- Purpose: set how far a rubber gasket is squeezed under a plastic water manifold, however hard the screws are tightened, and keep their force off the plastic.
- The stack, from the datum face of a steel pad: gasket, 2 mm thick when free and to be squeezed by a fifth; PVDF manifold, 26 mm; steel clamp plate.
- An M4 screw runs through the stack into the pad at each of six places. The clamp plate's holes are 4.5 mm.
- Holes round the screw: 6.5 mm in the gasket and 6.8 mm in the manifold. The outer four in the manifold are lengthened by 1.6 mm, as it must be free to grow when hot.
- Load: the full preload of one M4 screw, in compression.
- Up to 100 °C, with damp air near rinse water.
- Six per machine, 900 a year.

PVDF creeps under a tight screw, and the gasket would lose its squeeze with it. A steel tube round each screw carries the preload from clamp plate to pad, metal to metal.

Its length sets the joint: 26 mm of manifold and 2 × 0.8 = 1.6 mm of gasket make 27.6 mm.

Standard tube of 6.35 × 4.57 mm fits without any turning of its diameters. It passes the gasket's 6.5 mm hole and leaves 0.2 mm all round in the manifold's 6.8 mm, so the plastic can slide along it as it warms. The M4 screw has 0.28 mm all round inside.

The wall gives π/4 × (6.35² − 4.57²) = 15.3 mm² of steel. An M4 thread has 8.8 mm², so the tube's stress is under 60% of the screw's.

304 doesn't rust in damp air. Each piece is only faced and parted off on the lathe, which holds the one size that matters.

CAD program (FreeCAD, mm):

```python
"""Manifold sleeve."""

import FreeCAD as App
import Part
from FreeCAD import Vector

GASKET_T = 1.6
LIMITER = (6.35, 4.57)
MANIFOLD_H = 26


def sleeve(outside, inside, length):
    body = Part.makeCylinder(outside / 2, length)
    return body.cut(Part.makeCylinder(inside / 2, length))


def make_manifold_sleeve():
    """Stands on the pad and carries the clamp plate, so that the screw's load passes by the PVDF."""
    return sleeve(*LIMITER, GASKET_T + MANIFOLD_H)


result = make_manifold_sleeve()
Part.show(result)
```
